A prosthetic forearm's printed nylon shell ends at the wrist, 52 mm across, in a bore of 48.8 mm that is 15 mm deep, and this part gives it a firm mouth into which the hand plugs. The hand's side brings a spigot 44.9 mm in diameter and 12 mm long behind a 52 mm shoulder; taking that shoulder as datum, the shell's end face lies 2 mm behind it, and four radial M3 screws at 90 degrees pass through shell and mouth into the spigot 7 mm behind it. The joint carries a 300 N pull and a 5 N m twist, is undone whenever the hand is changed, and lives with sweat and splashes. 200 are needed a year.

The hand comes off and on, so the bore must stay true where printed nylon would wear. I turn the ring from 6061-T6 tube and anodise it. The bore is 45 mm, 0.1 mm over the spigot, with a 0.5 mm lead-in at the mouth. The outside is 48.5 mm, which leaves 0.15 mm a side for adhesive in the shell. A 53 mm flange, 2 mm thick, fills the space between shell and shoulder and hides the shell's edge.

Behind the flange 14 mm of length is bonded. The 5 N m twist is 214 N at the wall's middle radius of 23.4 mm, and with the 300 N pull square to it makes 368 N: over pi x 48.5 x 14 mm that is only 0.17 MPa. Four cross-drilled 3.4 mm holes clear the M3 screws. In the 1.75 mm wall each screw takes a quarter, 92 N, and bears with 92 / (3 x 1.75) = 18 MPa.

CAD program (build123d, mm):

```python
"""Lamination ring. Its axis is z, which points to the hand; the spigot's shoulder lies at z = -20."""

from build123d import *

WRIST_L = 20
SPIGOT_D = 45
WRIST_SCREW_X = -27
WRIST_SCREW_ANGLES = (45, 135, 225, 315)
WRIST_SCREW_R = 26.2
LAMINATION_D, LAMINATION_END, LAMINATION_FLANGE_D, SHELL_END = 48.5, -36, 53, -22
ADD = Mode.ADD
CUT = Mode.SUBTRACT
STANDING = (Align.CENTER, Align.CENTER, Align.MIN)
HERE = Location()
ALONG_X = Rot(0, 90, 0)


def boss(d, z0, z1, *places, mode=ADD):
    """A cylinder from z0 to z1 along the z of each place."""
    with Locations(*(place * Pos(0, 0, z0) for place in places or [HERE])):
        Cylinder(d / 2, z1 - z0, align=STANDING, mode=mode)


def hole(d, z0, z1, *places):
    boss(d, z0, z1, *places, mode=CUT)


def figure(corners, plane=Plane.XY):
    """A sketch through corners (u, v) or (u, v, radius)."""
    with BuildSketch(plane, mode=Mode.PRIVATE) as drawn:
        Polygon(*(corner[:2] for corner in corners), align=None)
        for u, v, radius in (corner for corner in corners if len(corner) == 3):
            fillet(drawn.vertices().sort_by_distance((u, v, 0))[0], radius)
    return drawn.sketch


def turned(profile, mode=ADD):
    """Revolves a profile of (diameter, z) about z."""
    revolve(figure([(d / 2, z) for d, z in profile], Plane.XZ), Axis.Z, mode=mode)


def radial(x, radius, angles):
    """Places round the forearm whose z points outward; angle 0 is up, 90 the little finger's side."""
    return [Rot(angle, 0, 0) * Pos(x, 0, radius) for angle in angles]


def in_lathe(places):
    """The same places on a turned piece, whose axis is z."""
    return [ALONG_X.inverse() * place for place in places]


LAMINATION_PROFILE = [(SPIGOT_D, LAMINATION_END), (LAMINATION_D - 1, LAMINATION_END), (LAMINATION_D, LAMINATION_END + 0.5), (LAMINATION_D, SHELL_END),
                      (LAMINATION_FLANGE_D, SHELL_END), (LAMINATION_FLANGE_D, -WRIST_L - 0.4), (LAMINATION_FLANGE_D - 0.8, -WRIST_L), (SPIGOT_D + 1, -WRIST_L), (SPIGOT_D, -WRIST_L - 0.5)]
WRIST_SCREW_SEATS = radial(WRIST_SCREW_X, WRIST_SCREW_R, WRIST_SCREW_ANGLES)

with BuildPart() as piece:
    turned(LAMINATION_PROFILE)
    hole(3.4, -6, 0, *in_lathe(WRIST_SCREW_SEATS))

result = piece.part
```
